In the head of a yarn winder, a large gear rolls round a small pinion that never turns; that pinion is your part. Distances are below P, where the gear's axis, leaning 30°, crosses the upright post.

The acetal gear has 77 teeth, module 0.8, 20° pressure angle, and meshes between 62.5 and 68.4 mm. Its profile is shifted inward by 0.3 module, and its tooth gaps are cut 0.2 mm wider, which gives the pair all its backlash. The ratio must lie between 7 and 10 and must not be a whole number.

The post has a shoulder at 70.3 mm. Above it stands a 3.6 mm pin with two flats, 2.8 mm apart. A retaining clip sits at 61.4 mm. The swinging carrier's hub ends at 70.6 mm, in a recess 12.8 mm across, with a central hole about 8 mm wide. Your part must also stop the carrier lifting when a cake is pulled off with 30 N.

Torque is about 40 N mm at worst. Greased; 100,000 a year.

Ten teeth give 7.7. Eleven would give exactly 7, and nine would leave only about 0.7 mm of plastic between the tooth roots and the pin; ten leave about 1 mm. The profile is shifted outward by 0.3 module, which thickens the roots of so small a gear.

The teeth run from 61.5 to 69.3 mm and so pass the mesh at both ends. Below them a flange, 12 mm across and 1 mm thick, rests on the post's shoulder and covers the hub's hole. It stands 0.3 mm clear of the hub, so the carrier turns freely but cannot lift.

The bore copies the pin's two flats with 0.1 mm of clearance: the part slips on by hand, with a coned lead-in, and the clip keeps it there. It is moulded in PA6 to run against an acetal gear, and parts between teeth and flange.

The part in FreeCAD (millimetres):

```python
"""Fixed pinion."""

from math import acos, atan, atan2, cos, pi, radians, sin, tan

import FreeCAD as App
import Part
from FreeCAD import Vector

FIT = 0.1  # in seats that locate
POST_D = 5
PIN_D = 3.6
PIN_AF = 2.8
POST_SHOULDER = 39.2
PINION_TOP = 48
FLANGE_D, FLANGE_T = 12, 1  # of the fixed pinion, which keeps the head on when the cake is pulled off
PRESSURE, SHIFT, BACKLASH = radians(20), 0.3, 0.25
HEAD_MODULE, LARGE_TEETH, FIXED_TEETH = 0.8, 77, 10
APEX, TILT = 109.5, 30


def polar(radius, angle):
    return radius * cos(angle), radius * sin(angle)


def bevel(module, teeth, mate, shaft_angle):
    """Slope of the tip cone, and the tooth gaps, of a bevel gear that hangs below its apex. A gap lies on +x."""
    cone = atan2(sin(radians(shaft_angle)), mate / teeth + cos(radians(shaft_angle)))
    shift, backlash = (SHIFT, 0) if teeth < mate else (-SHIFT, BACKLASH * module)
    distance, pitch = module * teeth / 2 / sin(cone), module * teeth / 2 / cos(cone)
    base, root, tip = pitch * cos(PRESSURE), pitch - module * (1.25 - shift), pitch + module * (1.05 + shift)
    gap = module * (pi / 2 - 2 * shift * tan(PRESSURE)) + backlash
    outward, across = Vector(sin(cone), 0, -cos(cone)), Vector(cos(cone), 0, sin(cone))

    def point(x, y, size):
        return outward * (distance * size) + across * (size * x) + Vector(0, size * y, 0)

    def flank(radius, size, side):
        roll = acos(min(base / radius, 1))
        x, y = polar(radius, gap / 2 / pitch + tan(roll) - roll - tan(PRESSURE) + PRESSURE)
        return point(x - pitch, y * side, size)

    start = max(base, root)
    middle = (2 * start + tip) / 3
    sections = []
    for size in (0.7, 1.1):
        crest = point(tip - pitch + module / 2, 0, size)
        edges = [
            Part.Arc(flank(start, size, 1), flank(middle, size, 1), flank(tip, size, 1)),
            Part.LineSegment(flank(tip, size, 1), crest),
            Part.LineSegment(crest, flank(tip, size, -1)),
            Part.Arc(flank(tip, size, -1), flank(middle, size, -1), flank(start, size, -1)),
        ]
        if root < base:
            edges = [
                Part.LineSegment(flank(root, size, 1), flank(base, size, 1)),
                *edges,
                Part.LineSegment(flank(base, size, -1), flank(root, size, -1)),
            ]
        edges.append(Part.LineSegment(flank(root, size, -1), flank(root, size, 1)))
        sections.append(Part.Wire([edge.toShape() for edge in edges]))
    cutter = Part.makeLoft(sections, True, True)
    return (
        tan(cone + atan(module * (1 + shift) / distance)),
        [cutter.rotated(Vector(0, 0, 0), Vector(0, 0, 1), k * 360 / teeth) for k in range(teeth)],
    )


slope, gaps = bevel(HEAD_MODULE, FIXED_TEETH, LARGE_TEETH, TILT)
foot, top = APEX - POST_SHOULDER - FLANGE_T, APEX - PINION_TOP

pinion = Part.makeCone(foot * slope, top * slope, foot - top, Vector(0, 0, -foot))
for gap in gaps:
    pinion = pinion.cut(gap)
pinion = pinion.fuse(Part.makeCylinder(FLANGE_D / 2, FLANGE_T, Vector(0, 0, -foot - FLANGE_T)))

depth = foot + FLANGE_T - top
# The quarter turn puts the seam of the cylinder where the flats cut it away
bore = (
    Part.makeCylinder((PIN_D + FIT) / 2, depth, Vector(0, 0, -top - depth))
    .rotated(Vector(0, 0, 0), Vector(0, 0, 1), 90)
    .common(Part.makeBox(POST_D, PIN_AF + FIT, depth, Vector(-POST_D / 2, -(PIN_AF + FIT) / 2, -top - depth)))
)
lead_in = Part.makeCone(PIN_D / 2 + 0.3, PIN_AF / 2 - 0.2, 1.5, Vector(0, 0, -foot - FLANGE_T))

result = pinion.cut(bore).cut(lead_in)
Part.show(result)
```
